- The part closes the gear room of a servo 10 mm thick and 30 mm long, and carries its two front mounting points.
- Datum: centre of the joint face, z toward the front face at z = 8, y lengthwise.
- Wing frame: 3 mm holes at y = ±18, z = 4, through ears 1.8 mm thick at mid-thickness; 120 N across an ear.
- Output at y = 8.4: bearing 5 × 8 × 2 between z = 5.6 and 7.6, up to 370 N; gear Ø8.65 below it.
- Pin tips: Ø1.49 at y = 2.7, ending at z = 7.4, 215 N, its gear stopped at z = 5.6; Ø0.99 at y = −2.2, ending at z = 4.4, its gear stopped at z = 2.1. Both must slide out for service.
- The case below enters with a round-ended spigot, 8.98 × 25.78.
- Four M1.4 screws at (±3.6, ±13.5), heads Ø2.6 × 1.1, below the front face.
- 15,000 a year.

The loads arrive on small seats in thin walls, so I mill this piece from 7075-T6. The gear room is a 9 × 25.8 mm slot, which leaves 0.5 mm side walls. The bearing seat and both pin seats are cut from the same side in one set-up, to keep the gear centres.

The bearing seat is 0.01 mm tight. A 0.4 mm lip holds the outer ring and is relieved by 0.1 mm over the inner ring, so that it cannot rub. The screw recesses are 1.5 mm deep to sink the heads, and their rounded inner corners leave 0.54 mm to the bearing seat. The pin seats are 1.5 and 1.0 mm, so the tips slide with 0.01 mm of play. A boss at the thinner pin brings its thrust face down to z = 2.1.

Each ear runs the full 8 mm height with an R1.1 root. At the end of that fillet, 120 N × 1.9 mm gives 53 MPa.

CAD program (CadQuery, mm):

```python
"""Top case. Origin: the middle of the seam face."""

import cadquery as cq

LENGTH = 30
WIDTH = 10
CORNER_R, EDGE_BREAK = 1.3, 0.25
UPPER_SEAM = 8
LUG_T, LUG_SPAN, LUG_R, LUG_ROOT_R = 1.8, 42, 2, 1.1
LUG_HOLE, LUG_HOLE_SPAN, LUG_HOLE_BREAK = 3, 36, 0.2
SCREW_PITCH_X, SCREW_PITCH_Y = 7.2, 27
RECESS_X, RECESS_Y, RECESS_R, RECESS_DEPTH = 3.1, 3.4, 2.1, 1.5
GEAR_ROOM_W, GEAR_ROOM_L = 9, 25.8
THIN_LEAD_IN = 0.2
CASE_SCREW_HOLE = 1.5
MESH_CENTRES = [4.4, 4.9, 4.9, 4.9, 5.7]
MESH_FACES = [0.5, 0.5, 0.8, 1.9, 3.4]
LAYER_GAP = 0.1
OUTPUT_Y = LENGTH / 2 - 6.6
PIN_A_Y = OUTPUT_Y - MESH_CENTRES[4]
PIN_B_Y = PIN_A_Y - MESH_CENTRES[1]
UPPER_BEARING_D, UPPER_BEARING_WIDTH = 8, 2
BEARING_PRESS = 0.01
UPPER_SEAT_D = UPPER_BEARING_D - BEARING_PRESS
LIP, LIP_RELIEF, LIP_RELIEF_D, SHAFT_HOLE = 0.4, 0.1, 6.6, 5.3
CEILING = LIP + UPPER_BEARING_WIDTH
WHEEL_TOP = {k + 1: CEILING + LAYER_GAP + sum(face + LAYER_GAP for face in MESH_FACES[k + 1:]) for k in range(5)}
BOSS_D, BOSS_FACE = 3.2, WHEEL_TOP[4] - LAYER_GAP
PIN_A_HOLE, PIN_A_TOP = 1.5, 0.6
PIN_B_HOLE, PIN_B_TOP = 1, 3.6
PIN_END_ROOM = 0.15
SCREW_SPOTS = [(sx * SCREW_PITCH_X / 2, sy * SCREW_PITCH_Y / 2) for sy in (1, -1) for sx in (1, -1)]
BASE = (True, True, False)


def rims(part, z, radius):
    """The circular edges of one radius at one height."""
    return part.edges("%CIRCLE").filter(lambda e: abs(e.radius() - radius) < 1e-4 and abs(e.Center().z - z) < 1e-4).vals()


def z(depth):
    return UPPER_SEAM - depth


case = (
    cq.Workplane()
    .box(WIDTH, LENGTH, UPPER_SEAM, centered=BASE)
    .edges("|Z")
    .fillet(CORNER_R)
    .union(cq.Workplane().box(LUG_T, LUG_SPAN, UPPER_SEAM, centered=BASE))
)
case = (
    case.edges("|Z")
    .filter(lambda e: abs(abs(e.Center().x) - LUG_T / 2) < 1e-4 and abs(abs(e.Center().y) - LENGTH / 2) < 1e-4)
    .fillet(LUG_ROOT_R)
)

# corner recesses
recesses = (
    cq.Workplane(origin=(0, 0, z(0)))
    .rarray(WIDTH, LENGTH, 2, 2)
    .rect(2 * RECESS_X, 2 * RECESS_Y)
    .extrude(-RECESS_DEPTH)
    .edges("|Z")
    .fillet(RECESS_R)
)
case = case.cut(recesses).faces(">Z").edges().chamfer(EDGE_BREAK)

# rounded lug ends
case = case.intersect(
    cq.Workplane().box(2 * WIDTH, LUG_SPAN, UPPER_SEAM, centered=BASE).edges("|X").fillet(LUG_R)
)

# mounting holes
for side in (1, -1):
    lug_face = cq.Plane(origin=(side * LUG_T / 2, 0, UPPER_SEAM / 2), xDir=(0, 1, 0), normal=(side, 0, 0))
    case = (
        case.copyWorkplane(cq.Workplane(lug_face))
        .pushPoints([(-LUG_HOLE_SPAN / 2, 0), (LUG_HOLE_SPAN / 2, 0)])
        .cskHole(LUG_HOLE, LUG_HOLE + 2 * LUG_HOLE_BREAK, 90, depth=LUG_T)
    )

# gear room
case = case.cut(cq.Workplane().slot2D(GEAR_ROOM_L, GEAR_ROOM_W, 90).extrude(z(CEILING)))

# boss for pin B
case = case.union(
    cq.Workplane(origin=(0, PIN_B_Y, z(BOSS_FACE))).circle(BOSS_D / 2).extrude(BOSS_FACE - CEILING)
)

# bearing seat, relieved over the inner ring
for d, depth in ((UPPER_SEAT_D, LIP), (LIP_RELIEF_D, LIP - LIP_RELIEF), (SHAFT_HOLE, 0)):
    case = case.cut(cq.Workplane(origin=(0, OUTPUT_Y, 0)).circle(d / 2).extrude(z(depth)))

# pin seats
for y, hole, top in ((PIN_A_Y, PIN_A_HOLE, PIN_A_TOP), (PIN_B_Y, PIN_B_HOLE, PIN_B_TOP)):
    case = case.cut(cq.Workplane(origin=(0, y, 0)).circle(hole / 2).extrude(z(top - PIN_END_ROOM)))

case = case.newObject(
    rims(case, z(CEILING), UPPER_SEAT_D / 2)
    + rims(case, z(CEILING), PIN_A_HOLE / 2)
    + rims(case, z(BOSS_FACE), PIN_B_HOLE / 2)
).chamfer(THIN_LEAD_IN)

case = case.cut(cq.Workplane().pushPoints(SCREW_SPOTS).circle(CASE_SCREW_HOLE / 2).extrude(UPPER_SEAM))

result = case
```
